A basin of disinfectant is refilled from the tank above it through a small valve. This part senses the level and opens the valve. Datum: its pivot, a 4 mm pin between two cheeks 12.6 mm apart.

The valve's stem ends in a flat foot, 12 mm to one side of the pivot and 8 mm above it when shut. When liquid runs low, the foot must be pushed up about 2.5 mm, against up to 1.3 N. Where the valve shuts, the foot presses down with 1 N with the tank nearly empty and 1.3 N with it full. By the time liquid is about level with the pivot, this part must let the foot down so that the valve shuts. Should liquid rise further, it must be free to drop at least 1 mm clear of the foot.

Room: 106 mm toward the other side and 35 mm to each side, but only 14 mm at 16 to 28 mm from the pivot. The basin's floor is 35 mm below the pivot and the tank 22 mm above. A cemented cap, 62 mm across, 3 mm thick and 13 g, will close the float on top. Liquids are chlorine or peroxide based. 1,000 a year.

Here the float's weight does the work, and buoyancy takes it away. So the material's density counts. PVC, at 1.4 g/cm³, resists the liquids, takes cement for the cap and is heavy enough.

The float is a cup 62 mm across with 3 mm walls, its centre 70 mm from the pivot. Cup and cap weigh about 37 g, so the foot gets 0.36 N × 70 / 12 = 2.1 N. Both in PP would give about 1.35 N, hardly more than the 1.3 N needed. The valve shuts once buoyancy leaves less than 1 to 1.3 N at the foot. The float has then sunk 5 to 7 mm of its 21 mm height, so filling stops with liquid 5 to 7 mm below the pivot and the pip still against the foot. Floating free, it sinks about 13 mm, so the pip is 1 mm clear of the foot once liquid stands 6 to 7 mm above the pivot. The cap meets the tank at 1.6 mm clear.

Cup, arm and two pivot ears are one moulding, with a side pin for the 4.2 mm pivot hole. The ears fill the gap between the cheeks with about 0.2 mm a side. A round pip of 2 mm radius touches the foot, so the contact stays within 2 mm of the stem's axis as the lever swings. With the cup on the basin's floor, the pip has risen 2.7 mm.

CAD program (CadQuery, mm):

```python
"""Float lever."""

import math
import cadquery as cq

WALL = 3
DRAFT = 0.6
VALVE_ARM = 12
FLOAT_ARM = 70
PIVOT_D = 4
FLOAT_D = 62
FLOAT_H = 18
LEVER_W = 12
LEVER_TOP = 6
LEVER_NOSE = 4
LEVER_PIP = 2


def lean(height, angle=DRAFT):
    return height * math.tan(math.radians(angle))


def rounded(width, depth, radius):
    return cq.Sketch().rect(width, depth).vertices().fillet(radius).reset()


def tapered(size, z0, z1, draft=DRAFT):
    """A rounded block that has its size at z0 and narrows toward z1."""
    width, depth, radius = size
    by = lean(abs(z1 - z0), draft)
    narrow = rounded(width - 2 * by, depth - 2 * by, radius - by)
    return (
        cq.Workplane("XY", origin=(0, 0, z0))
        .placeSketch(rounded(*size), narrow.moved(cq.Location(cq.Vector(0, 0, z1 - z0))))
        .loft(ruled=True)
    )


r, bottom = FLOAT_D / 2, LEVER_TOP - FLOAT_H
near, far = VALVE_ARM + LEVER_NOSE, r - FLOAT_ARM - 2

arm = tapered((LEVER_W, near - far, 1), LEVER_TOP, LEVER_TOP - WALL).translate((0, (near + far) / 2, 0))

cheek = tapered((WALL, 12, 1), LEVER_TOP, -5)
cheek_x = (LEVER_W - WALL + 0.4) / 2

# half section (r, z) of the float
section = (
    cq.Sketch()
    .polygon([
        (0, bottom),
        (r - 0.5, bottom),
        (r, LEVER_TOP),
        (r - WALL, LEVER_TOP),
        (r - WALL - 0.5, bottom + WALL),
        (0, bottom + WALL),
        (0, bottom),
    ])
    .vertices(cq.selectors.NearestToPointSelector((r - 0.5, bottom, 0)))
    .fillet(4)
    .reset()
    .vertices(cq.selectors.NearestToPointSelector((r - WALL - 0.5, bottom + WALL, 0)))
    .fillet(1)
    .reset()
)
cup = (
    cq.Workplane("XZ", origin=(0, -FLOAT_ARM, 0))
    .placeSketch(section)
    .revolve(360, (0, 0, 0), (0, 1, 0))
)

pip = cq.Workplane("XY", origin=(0, VALVE_ARM, LEVER_TOP)).sphere(LEVER_PIP)
pivot = cq.Workplane("YZ").circle(PIVOT_D / 2 + 0.1).extrude(LEVER_W, both=True)

result = (
    arm
    .union(cheek.translate((cheek_x, 0, 0)))
    .union(cheek.translate((-cheek_x, 0, 0)))
    .union(cup)
    .union(pip)
    .cut(pivot)
)
```
